Wires in a motor's stator slots must not creep out through the slot mouths into the rotor. One closing piece is needed in each slot.

- Radii are from the motor's axis. The rotor's surface is at 37.3 mm and the stator's bore at 38 mm.
- The slot mouth is 2 mm wide up to radius 38.8 mm, then opens to the full slot at 39.8 mm. The slot is 3.4 mm wide at radius 40 mm and 4.0 mm at 43.4 mm.
- Stagger of the sheets takes 0.1 mm off each side.
- A liner 0.25 mm thick covers the slot's sides from radius 40.3 mm outward, and is 89 mm long in an 85 mm stack.
- No bare path from wire to steel; winding at up to 155 °C, then varnished.
- 216,000 a year, put in by hand from the end.

A flat strip would close the mouth but leave a bare path at each edge, between strip and liner. So the wedge is a U: its crown lies under the tooth tips, and its legs run 3.5 mm down inside the liner and lap it by 3 mm.

The material is polyester film between polyester fleeces, in a class F grade for 155 °C, 0.25 mm thick. A strip is creased hot into shape, which needs only a simple former for 216,000 pieces.

Outside, the U is 2.7 mm wide at the crown and 3.3 mm at the leg tips, following the slot. It overlaps the 2 mm mouth by 0.3 mm on each side and can't drop through. The arched crown reaches in to radius 38.7 mm, still short of the bore. Its length of 89 mm matches the liner, so both stand 2 mm out of the stack at each end.

The part in FreeCAD (millimetres):

```python
"""Slot wedge."""

import math
import FreeCAD as App
import Part
from FreeCAD import Vector

LAMINATION = 0.5
LAMINATIONS = 170
STACK = LAMINATION * LAMINATIONS
SLOTS = 36
TOOTH_W = 3.6
SLOT_LEAN = math.radians(180 / SLOTS)
LINER_T = 0.25
LINER_CUFF = 2
STAGGER = 0.1
WEDGE_AT, WEDGE_LEG = 40, 3.5  # the middle of its crown; its legs lap the liner by 3


def polar(r, angle):
    return r * math.cos(math.radians(angle)), r * math.sin(math.radians(angle))


def wedge_side(inset):
    """One face of the wedge, an inset off the tooth: the top of its crown, and the root and the tip of a leg."""
    r, (c, s) = WEDGE_AT * math.sin(SLOT_LEAN) - TOOTH_W / 2 - inset, polar(1, 180 / SLOTS)
    x, y = WEDGE_AT - r * s, r * c
    return (WEDGE_AT - r, 0), (x, y), (x + WEDGE_LEG * c, y + WEDGE_LEG * s)


outside, inside = wedge_side(STAGGER + LINER_T), wedge_side(STAGGER + 2 * LINER_T)
upper = [Vector(x, y, 0) for x, y in (outside[1], outside[2], inside[2], inside[1])]
lower = [Vector(p.x, -p.y, 0) for p in reversed(upper)]
inner_crown = Part.Arc(upper[-1], Vector(*inside[0], 0), lower[0]).toShape()
outer_crown = Part.Arc(lower[-1], Vector(*outside[0], 0), upper[0]).toShape()
profile = Part.Wire(
    Part.makePolygon(upper).Edges + [inner_crown] + Part.makePolygon(lower).Edges + [outer_crown]
)
wedge = Part.Face(profile).extrude(Vector(0, 0, STACK + 2 * LINER_CUFF))

result = wedge
Part.show(result)
```
